Piston of a single-acting air cylinder with the air on the rod side; 150 a year.

- Bore 125 mm. The end pieces leave 315 mm of free length for the piston and a 276 mm stroke, with about 3 mm to spare at the rod end.
- Rod: 28 mm, ending in an M20 × 1.5 thread 24 mm long.
- Seal: bought u-cup, 125 × 110 × 10 mm. Guide: split strip, 125 × 122 × 9.7 mm.
- At the rod end the air enters through a 10 mm hole in the end face, 42 mm from the axis. It must never be covered.
- At the other end the piston lands on a polyurethane ring, 60 to 92 mm across.
- Pressure: 4.2 bar in use, 8 bar in a fault, which is 9.3 kN on the rod. Speed 80 mm/s. Dry air.

The piston is round throughout, so it is turned, from 6061-T6 to keep the moving mass low. It is 36 mm long; 315 − 36 leaves 279 mm, the stroke and its 3 mm.

The body is 124.4 mm across, 0.3 mm clear of the bore all round, so only guide and seal touch. The guide's groove is 10 mm wide with a 122 mm root; the seal's is 10.5 mm wide with a 110 mm root and lies nearer the air.

A boss 56 mm across and 1.5 mm high is all that can meet the end face. It ends 28 mm from the axis, while the air hole starts at 37 mm, so air always reaches the whole piston.

The M20 × 1.5 thread is 27 mm deep and blind. Its 18.5 mm core must be finished flat at 31.5 mm, which leaves 4.5 mm of metal below it, so no air leaks through. An ordinary drill may only rough it out, with its tip stopped short of that floor: taken to 31.5 mm at full diameter, its 118° point would reach 5.6 mm further and break through the underside. With about 20 mm engaged and half of the thread's cylinder counted, 9.3 kN gives some 15 MPa of shear. The flat underside lands on the polyurethane ring.

The model, in build123d:

```python
"""Piston. Only its boss can meet the head, so that the port stays open to the whole face."""

from build123d import *

PITCH = {4: 0.7, 5: 0.8, 6: 1, 8: 1.25, 10: 1.5, 12: 1.75, 16: 2, 20: 2.5}  # ISO metric coarse
BORE = 125
PISTON_T = 36
ROD_THREAD = (20, 1.5)
ROD_END_L = 24
PISTON_GROOVES = ((3.5, 13.5, BORE - 3), (17, 27.5, BORE - 15))  # guide ring, seal
PISTON_BOSS_D = 56
PISTON_BOSS_H = 1.5
DOWN = (Align.CENTER, Align.CENTER, Align.MAX)


def section(*corners, sphere=None):
    """Half the section of a round piece through corners (diameter, z) or (diameter, z, chamfer). Neighbours that lie on the sphere of that radius are joined along it."""
    given, points = [Vector(c[0] / 2, 0, c[1]) for c in corners], []
    for k, (corner, point) in enumerate(zip(corners, given)):
        ways = [(given[j % len(given)] - point).normalized() for j in (k - 1, k + 1)]
        points += [point + way * corner[2] for way in ways] if len(corner) > 2 else [point]
    curved = lambda a, b: sphere and abs(a.length - sphere) + abs(b.length - sphere) < 1e-6
    return Face(Wire([Edge.make_three_point_arc(a, (a + b).normalized() * sphere, b) if curved(a, b) else Edge.make_line(a, b)
                      for a, b in zip(points, points[1:] + points[:1])]))


def holes(d, places, depth=None):
    """Plain holes: right through, or down from each place."""
    with Locations(*places):
        if depth:
            Cylinder(d / 2, depth, align=DOWN, mode=Mode.SUBTRACT)
        else:
            Hole(d / 2)


def tapped(d, places, depth, pitch=None):
    """Blind threads, each with its core drilled three pitches deeper."""
    pitch = pitch or PITCH[d]
    holes(d, places, depth)
    holes(round(d - pitch, 1), places, depth + 3 * pitch)


d, face = BORE - 0.6, PISTON_T - PISTON_BOSS_H
grooves = [corner for low, high, root in PISTON_GROOVES for corner in ((d, low), (root, low), (root, high), (d, high))]
with BuildPart() as piston:
    revolve(section((0, 0), (d, 0, 1), *grooves, (d, face, 1), (PISTON_BOSS_D, face), (PISTON_BOSS_D, PISTON_T, 0.5), (0, PISTON_T)), Axis.Z)
    tapped(ROD_THREAD[0], [(0, 0, PISTON_T)], ROD_END_L + 3, ROD_THREAD[1])

result = piston.part
```
